- Couples a crank to the elbow of a robot arm. The two pivots are parallel and 950 mm apart; that distance must match the arm's own, or the forearm tilts as the arm moves.
- Datum at each pivot: the rod's middle plane, with y along the pivot.
- Each pivot has two taper roller bearings, 75 mm outside and 20 mm wide, whose outer faces lie at y = ±54. Outside each sits a shaft seal, 75 mm outside and 8 mm wide.
- The fork cheeks begin at y = ±72.
- Between the pivots, starting 60 mm from each, nothing may stand more than 48 mm ahead of the centreline or 70 mm behind it.
- Load: 50 kN, push and pull.
- End stop: just past the elbow's range, a polyurethane buffer on the arm, 55 mm across and 45 mm long, strikes the rod's front about 725 mm from the crank's pivot. The drive's peak torque presses it there with 20 kN; a blow at full speed is harder, as the elbow then turns at 95° a second with 125 kg at 1.53 m from its axis.
- Both bearing pairs are greased from behind.
- Dust and oil mist; low weight helps.
- Yearly need: 400.

Two bored eyes on a long stiff beam suit one ductile-iron sand casting. The beam is 80 mm deep and 100 mm wide, inside the room ahead and behind. A core hollows it to 58 x 80 mm over 850 mm, which saves about 28 kg against a solid bar.

Three windows of 40 x 90 mm in the back carry the core. They are also the weakest sections: 50,000 N / 2,750 mm² is 18 N/mm², plus some bending because the opening is on one side. Ductile iron takes that with a wide margin.

The end stop loads the rod more. At the window nearest the buffer, 20 kN gives 20,000 x 725 / 950 x 187 = 2.9 million N mm. On a section modulus of about 47,000 mm³ that is 60 N/mm², or about 85 with the full 50 kN on top; ductile iron yields at 250 or more. The buffer also bends the 11 mm front wall between the hollow's sides, 80 mm apart. 20,000 / 4 x (80 - 27.5) = 262,500 N mm on a strip some 100 mm long, of 2,000 mm³, is 130 N/mm² with free edges, and about 100 as the sides hold them.

A blow at full speed is too much for that wall. The payload brings 400 J, and the forearm, counterweight and motor at least as much again. If the buffer gives half its length, 800 J means a peak of 2 x 800 / 0.0225, or some 70 kN: about 210 N/mm² at the window, but 350 in the front wall, which yields. So the front wall must be 20 mm thick, with a core 49 mm deep instead of 58. That brings it down to about 110 N/mm², leaves the window's stress as it is and adds 4 kg. The sum is rough, so the stop must also be tried at full speed and payload before the rod is released.

The eyes are 108 mm across and 126 mm wide, which leaves 9 mm to each cheek. Each side is bored 29 mm deep for bearing and seal, down to a shoulder with a 67 mm bore. Both eyes are bored in the same set-up, so their 950 mm matches the arm's.

An M6 grease port enters each eye from behind. The outer faces have 1.5° of draft.

CAD program (FreeCAD, mm):

```python
"""Link rod."""

import FreeCAD as App
import Part
from FreeCAD import Vector
from math import radians, tan

ARM_LENGTH = 950
DRAFT = 1.5
LEAD_IN = 1
EDGE_BREAK = 0.5
SEATED = 0.02
ROD_DEEP, ROD_WIDE, ROD_WALL, EYE_R, EYE_WIDE, EYE_NECK = 80, 100, 10, 54, 126, 50
ROD_BEARING_OUT = 54
PITCH = {6: 1}
BEARINGS = {  # name: what is bought, bore, outside, width, grams
    "Rod bearing": ("taper roller bearing 32009", 45, 75, 20, 340),
}

SIDES = (-1, 1)


def rounded_box(corner, size, along, r):
    """A box with its edges along one direction rounded."""
    box = Part.makeBox(*size, corner)
    edges = [e for e in box.Edges if abs(e.tangentAt(e.FirstParameter).dot(along)) > 0.9]
    return box.makeFillet(r, edges)


def seat(shape, face, inward, d, depth):
    """A bore down from a face, with a lead-in at its mouth."""
    shape = shape.cut(Part.makeCylinder(d / 2, depth, face, inward))
    return shape.cut(Part.makeCone(d / 2 + LEAD_IN, d / 2, LEAD_IN, face, inward))


def bearing_seat(name, sunk=0):
    """Diameter and depth of the N7 seat of a bearing that lies this far under the face."""
    return BEARINGS[name][2] - SEATED, BEARINGS[name][3] + sunk


def drilled(shape, mouth, inward, d, depth):
    """A hole from 1 mm outside its mouth, its seam turned clear of the eye's parting line."""
    drill = Part.makeCylinder(d / 2, depth + 1, mouth - inward, inward)
    return shape.cut(drill.rotated(mouth, inward, 90))


def ported(shape, mouth, inward, size, depth):
    """Passages for lubricant, tapped at the mouth for a plug or a nipple."""
    shape = drilled(shape, mouth, inward, size - PITCH[size], depth)
    return drilled(shape, mouth, inward, size, size)


ROD_WINDOWS = (160, ARM_LENGTH / 2, ARM_LENGTH - 160)  # in its back, for the core's prints


def rod_bar():
    """The drafted bar between the eyes, with its long edges rounded."""
    u, v = ROD_DEEP / 2, ROD_WIDE / 2
    top = u - v * tan(radians(DRAFT))
    corners = [(u, 0), (top, v), (-top, v), (-u, 0), (-top, -v), (top, -v), (u, 0)]
    section = Part.Face(Part.makePolygon([Vector(x, y, 0) for x, y in corners]))
    bar = section.extrude(Vector(0, 0, ARM_LENGTH))
    edges = [e for e in bar.Edges if e.BoundBox.ZLength > 1 and abs(e.CenterOfMass.y) > 1]
    return bar.makeFillet(8, edges)


def half_eye(z, s):
    """One drafted half of an eye, with the rim of its machined face broken."""
    deep = EYE_WIDE / 2
    centre, out = Vector(0, 0, z), Vector(0, s, 0)
    boss = Part.makeCone(EYE_R, EYE_R - deep * tan(radians(DRAFT)), deep, centre, out)
    face_r = EYE_R - 1.5 - EDGE_BREAK
    return boss.common(Part.makeCone(face_r + deep, face_r, deep, centre, out))


def rod_hollow():
    u, v = ROD_DEEP / 2 - ROD_WALL - 1, ROD_WIDE / 2 - ROD_WALL
    return rounded_box(Vector(-u, -v, EYE_NECK), (2 * u, 2 * v, ARM_LENGTH - 2 * EYE_NECK), Vector(0, 0, 1), 6)


def rod_casting():
    eyes = [half_eye(z, s) for s in SIDES for z in (0, ARM_LENGTH)]
    casting = rod_bar().multiFuse(eyes).removeSplitter()
    casting = casting.cut(rod_hollow())
    for z in ROD_WINDOWS:
        casting = casting.cut(rounded_box(Vector(-ROD_DEEP, -20, z - 45), (ROD_DEEP, 40, 90), Vector(1, 0, 0), 18))
    return casting


part = rod_casting()
for z in (0, ARM_LENGTH):
    part = part.cut(Part.makeCylinder(67 / 2, EYE_WIDE + 2, Vector(0, -EYE_WIDE / 2 - 1, z), Vector(0, 1, 0)))
    for s in SIDES:
        part = seat(part, Vector(0, s * EYE_WIDE / 2, z), Vector(0, -s, 0),
                    *bearing_seat("Rod bearing", EYE_WIDE / 2 - ROD_BEARING_OUT))
for z in (0, ARM_LENGTH):
    part = ported(part, Vector(-EYE_R, 0, z), Vector(1, 0, 0), 6, 24)

result = part.removeSplitter()
Part.show(result)
```
